Bottom of a pool robot's sealed battery, and also the plate that holds the battery in the robot. Datum: centre of the upper face.

- Battery case above: 166 × 82 outside, corners of radius 8, walls 4 thick, with a groove 1.6 wide and 1.5 deep along the middle of its rim. The joint is permanent and watertight.
- Screws of 3.5, heads 6.6 across and 2.9 high, into the chassis at (±94, ±30) and (0, ±51).
- The ground is 15 below.
- A stick-on vent membrane, 19 across, must let gas from a failing lithium cell out downward.
- Carries 0.76 kg of cells.
- 30 kPa from outside; chlorinated water.
- Required: 30,000 a year.

Lithium cells ask for a flame-retardant plastic, and a permanent watertight joint asks for one that welds well. PC-ABS V0 does both.

A tongue 1.3 wide and 1.5 high enters the case's groove with 0.15 of play on each side. A ridge 0.4 high on top of it melts first under ultrasound, and the play takes the melt.

The plate is 4 thick. At 3 m of water it spans 74 between the case's walls, and the stress at their edge is 0.5 × 0.03 × 74²/4², about 5 MPa. In the middle I sink the vent by 2 in a recess of 20.5, so the ground can't scrape it. There 2 mm remain, at roughly 10 MPa, and up to twice that at the edge of the 8 mm hole for the gas.

The plate is 200 × 114, larger than the case, and the rim takes the six screws. Their heads are sunk by 2 on to a 2 mm seat, and still stand 0.9 proud.

The part in build123d (millimetres):

```python
"""Battery base. Its tongue carries the energy director into the case's groove, whose play takes the melt. The vent lies in a recess underneath.
The centre of the upper face, the brief's datum, is at (0, 48, 15) here; z points up."""

import math
from build123d import *

SIDES = (1, -1)
DRAFT = 1.0
PIN_DRAFT = 0.6
CLEAR_L = 3.8
RIDGE = 0.4  # height of the energy directors, 90 degrees; the ultrasonic welds melt them
FLOOR = 15
BATTERY_Y = 48
BATTERY_W = 166
BATTERY_L = 82
BATTERY_WALL = 4
BATTERY_SCREWS = [(s * 94, BATTERY_Y + t * 30) for s in SIDES for t in SIDES] + [(0, BATTERY_Y + t * 51) for t in SIDES]
BATTERY_SEAT = 2  # under the sunk heads of these screws
VENT_D = 19
VENT_HOLE = 8
VENT_SUNK = 2


def lean(height, angle=DRAFT):
    return abs(height) * math.tan(math.radians(angle))


def pin(d, z0, z1, at=(0, 0), draft=PIN_DRAFT):
    """A round boss or core pin, d across at z0; it narrows toward z1 by the draft, or widens if that is negative."""
    plane = Plane((at[0], at[1], z0), x_dir=(1, 0, 0), z_dir=(0, 0, z1 - z0))
    if not draft:
        return Solid.make_cylinder(d / 2, abs(z1 - z0), plane)
    return Solid.make_cone(d / 2, d / 2 - lean(z1 - z0, draft), abs(z1 - z0), plane)


def drawn(sketch, z0, z1, draft=DRAFT):
    """The sketch, lying at z0, drawn to z1; it narrows by the draft."""
    face = sketch.face().moved(Pos(0, 0, z0))
    face = face if face.normal_at().Z * (z1 - z0) > 0 else -face
    return Solid.extrude_taper(face, (0, 0, z1 - z0), draft) if draft else Solid.extrude(face, (0, 0, z1 - z0))


def oblong(width, length, radius, at=(0, 0)):
    with BuildSketch() as sketch:
        with Locations(at[:2]):
            RectangleRounded(width, length, radius) if radius > 0 else Rectangle(width, length)
    return sketch.sketch


def pad(width, length, radius, z0, z1, at=(0, 0), draft=DRAFT):
    """A block with round corners, of that size at z0; it narrows toward z1 by the draft, or widens if that is negative."""
    if draft < 0:
        grow = lean(z1 - z0, -draft)
        return pad(width + 2 * grow, length + 2 * grow, radius and radius + grow, z1, z0, at, -draft)
    return drawn(oblong(width, length, radius, at), z0, z1, draft)


def ridge(line, z):
    """An energy director that stands on z; line gives its outline, grown by an amount."""
    def cone(way):
        return Solid.make_loft([line(way * half).wire().moved(Pos(0, 0, z + rise)) for half, rise in ((RIDGE + 0.05, 0), (0.05, RIDGE))], ruled=True)

    return cone(1).cut(cone(-1))


def battery_seam(grow):
    """The middle of the case's rim, grown."""
    return oblong(BATTERY_W - BATTERY_WALL + 2 * grow, BATTERY_L - BATTERY_WALL + 2 * grow, 6 + grow, (0, BATTERY_Y))


def seam_band(width):
    """The tongue of the welded seam, or its groove."""
    return drawn(battery_seam(width / 2), FLOOR, FLOOR + 1.5, 0).cut(drawn(battery_seam(-width / 2), FLOOR, FLOOR + 2, 0))


under, middle = FLOOR - BATTERY_WALL, (0, BATTERY_Y)
with BuildPart() as base:
    add(pad(BATTERY_W + 34, BATTERY_L + 32, 12, FLOOR, under, middle))
    add([seam_band(1.3), ridge(battery_seam, FLOOR + 1.5)])
    add([pin(VENT_D + 1.5, under, under + VENT_SUNK, middle, 5), pin(VENT_HOLE, under, FLOOR, middle, 0)], mode=Mode.SUBTRACT)
    add([pin(CLEAR_L + 0.4, under, FLOOR, at, 0) for at in BATTERY_SCREWS], mode=Mode.SUBTRACT)
    add([pin(7.8, under, FLOOR - BATTERY_SEAT, at, 3) for at in BATTERY_SCREWS], mode=Mode.SUBTRACT)

result = base.part
```
